Turning a regulator's knob drives this screw down onto a spring and so sets the gas pressure. Heights are from the underside of the bonnet's top, with up positive.

- The stainless bonnet's M10x1 thread runs from 0 to 9 mm, above a 28 mm bore.
- Push a brass button by a round cup of 3 mm radius, 2.1 mm deep. With the spring free, the cup's bottom is at -5.85 mm. At full setting it is at -13.95 mm and pushes back with 1.2 kN.
- Backed off, the screw must release the spring and must not come out at the top.
- A knob insert 9 mm thick and a 5 mm lock nut run on the same thread above the bonnet. At full setting the insert's lower face stops on the bonnet's top, at 9 mm. The screw must be held still while the nut is tightened. The knob's cover lies 16.5 mm above the insert's lower face.
- At most 3 N m at the knob; the setting must hold by itself.
- Outside the gas, so grease is allowed.
- 1,500 a year.

The screw turns a light hand torque into 1.2 kN and must hold wherever it is left. I turn it from 316L bar, mill the slot and passivate it. Thread and tip are greased, since stainless would gall on the stainless bonnet.

With 1 mm pitch the load itself asks only 1,200 N x 1 mm / 2π = 0.19 N m. The rest is friction, and the total is estimated at 1.5 N m, to be tested. The thread climbs at only 2 degrees, so friction holds the setting.

The tip is a half ball of 2.95 mm radius. It sits in the 3 mm cup close to the axis, where rubbing costs little torque. A 14 mm collar meets the bonnet when backed off, so the screw can't leave upward; the tip is then 0.9 mm clear of the cup.

The thinnest section, 5.9 mm across where the tip meets the collar, sees 1,200 / 27.3 = 44 MPa. The top stands 1.5 mm above the lock nut, and a slot of that depth takes a screwdriver while the nut is tightened.

The model, in OpenSCAD:

```openscad
// Adjusting screw, tip down. Heights are from the collar's upper face,
// which meets the underside of the bonnet's top only when fully backed off.

$fn = 96;

SCREW_THREAD = [10, 1];  // diameter, pitch
RELIEF = 2;
PLAY = 0.05;
SCREW_COLLAR_D = 14;
SCREW_COLLAR_T = 2;
CUP_R = 3;
SCREW_L = 33.5;
SCREW_CHAMFER = 0.7;
SCREW_SLOT_W = 1.5;
SCREW_SLOT_DEPTH = 1.5;
SCREW_TIP_R = CUP_R - PLAY;
eps = 0.01;

function root(thread) = round(10 * (thread[0] - 1.5 * thread[1])) / 10;

// A round feature about Z, from [diameter, height] points, closed along the axis.
module revolved(points) {
    rotate_extrude()
        polygon([
            [0, points[0][1]],
            for (p = points) [p[0] / 2, p[1]],
            [0, points[len(points) - 1][1]]
        ]);
}

module screw() {
    difference() {
        union() {
            translate([0, 0, -SCREW_COLLAR_T])
                sphere(r = SCREW_TIP_R);
            revolved([
                [SCREW_COLLAR_D, -SCREW_COLLAR_T],
                [SCREW_COLLAR_D, 0],
                [root(SCREW_THREAD), 0],
                [root(SCREW_THREAD), RELIEF],
                [SCREW_THREAD[0], RELIEF],
                [SCREW_THREAD[0], SCREW_L - SCREW_CHAMFER],
                [SCREW_THREAD[0] - 2 * SCREW_CHAMFER, SCREW_L]
            ]);
        }
        translate([-SCREW_COLLAR_D / 2, -SCREW_SLOT_W / 2, SCREW_L - SCREW_SLOT_DEPTH])
            cube([SCREW_COLLAR_D, SCREW_SLOT_W, SCREW_SLOT_DEPTH + eps]);
    }
}

screw();
```
